Design the piece that takes torque from the last planet gears of a hip drive and hands it to the leg lever. Heights z run along the axis from the output bearing's lever-side face.

- Crossed roller bearing: bore 30 mm, z 0 to 5, inner ring 33.5 mm across. The lever's hub, 33 mm across, comes up to z = 0 and must clamp that ring.
- Four planets on 4 mm hardened pins, 10.5 mm from the axis; their shims rest at z = 8. The pins go on 4 mm into the lever.
- The lever has four M3 screws on the same circle, midway between the pins.
- A 3 x 7 x 3 ball bearing for the motor shaft's tail, z 4.8 to 7.8. Its inner ring is 4.3 mm across.
- A fixed ring gear surrounds z = 5.3 to 8.3 with a bore of 34.6 mm; above that its teeth reach in to 32 mm.

Peak torque is 12 N m, reversing at each stride. 1,600 a year, greased, -10 to 45 °C.

Each pin carries 12 / 0.0105 / 4 = 286 N, and it overhangs the carrier. That presses the pin hole's edge at about 60 MPa, which 7075-T6 bears at a third of steel's weight. All the main faces are round, so it is turned; pin holes and threads follow on the mill.

The body fits the bearing's 30 mm bore. Above it a flange 33 mm across sits on the inner ring only, and clears the ring gear by 0.8 mm. The body ends 0.15 mm short of the bearing's lower face. When the four M3 screws draw the lever up, it therefore bears on the ring and clamps it against the flange.

The pin holes are reamed 0.02 mm under size, so the pins press in and serve as the lever's dowels. The screws then only have to clamp.

The tail bearing presses into a seat 0.01 mm tight. A 5.8 mm hole goes on through below: it leaves a shoulder for the outer ring and clears the inner one.

The part in OpenSCAD (millimetres):

```openscad
// Output carrier. The bearing's lever-side face, z = 0 in the brief, lies at z = 14 here.

$fn = 96;
eps = 0.01;

LEAD = 0.3;  // lead-in chamfer
DOWEL_D = 4;
PIN_PRESS = 0.02;
RACE_PRESS = 0.01;
DOWEL_HOLE = DOWEL_D - PIN_PRESS;
MODULE = 0.5;
SUN_TEETH = 18;
PLANET_TEETH = 24;
ORBIT = MODULE * (SUN_TEETH + PLANET_TEETH) / 2;
SECOND_PLANETS = 4;
ROLLER = [30, 41, 5];  // crossed roller bearing: bore, outside, width
ROLLER_Z = 14;
ROLLER_TOP = ROLLER_Z + ROLLER[2];
CARRIER_D = 33;
CARRIER_TOP = 22;
RING_NIP = 0.15;
TAIL_BEARING = [3, 7, 3];  // 683
TAIL_Z = 18.8;
TAIL_CLEAR_D = 5.8;

function polar(radius, angle) = radius * [cos(angle), sin(angle)];

function pitch_circle(radius, count, first = 0) =
    [for (k = [0 : count - 1]) polar(radius, first + 360 * k / count)];

function point(corner) = [corner[0], corner[1]];

// The point at a distance from one corner towards another.
function along(from, to, distance) =
    from + (to - from) * distance / norm(to - from);

// The corners [r, z] of a turned profile; a third number chamfers that corner.
function chamfered(profile) =
    let (n = len(profile))
    [for (i = [0 : n - 1])
        each len(profile[i]) < 3
            ? [point(profile[i])]
            : [for (j = [i + n - 1, i + 1])
                along(point(profile[i]), point(profile[j % n]), profile[i][2])]];

module turned(profile) {
    rotate_extrude()
        polygon(chamfered(profile));
}

// Round holes from z0 to z1, d across.
module holes(spots, z0, z1, d) {
    for (spot = spots)
        translate([spot[0], spot[1], z0])
            cylinder(d = d, h = z1 - z0);
}

SECOND_PINS = pitch_circle(ORBIT, SECOND_PLANETS);
LEVER_SCREWS = pitch_circle(ORBIT, SECOND_PLANETS, 45);
TAIL_SEAT_D = TAIL_BEARING[1] - RACE_PRESS;
CARRIER_Z = ROLLER_Z + RING_NIP;
OUTPUT_CARRIER = [
    [TAIL_CLEAR_D / 2, CARRIER_Z],
    [ROLLER[0] / 2, CARRIER_Z, LEAD],
    [ROLLER[0] / 2, ROLLER_TOP],
    [CARRIER_D / 2, ROLLER_TOP],
    [CARRIER_D / 2, CARRIER_TOP, LEAD],
    [TAIL_SEAT_D / 2, CARRIER_TOP, 0.2],
    [TAIL_SEAT_D / 2, TAIL_Z],
    [TAIL_CLEAR_D / 2, TAIL_Z]
];

difference() {
    turned(OUTPUT_CARRIER);
    holes(SECOND_PINS, ROLLER_Z, CARRIER_TOP + eps, DOWEL_HOLE);
    holes(LEVER_SCREWS, ROLLER_Z, CARRIER_TOP + eps, 3);
}
```
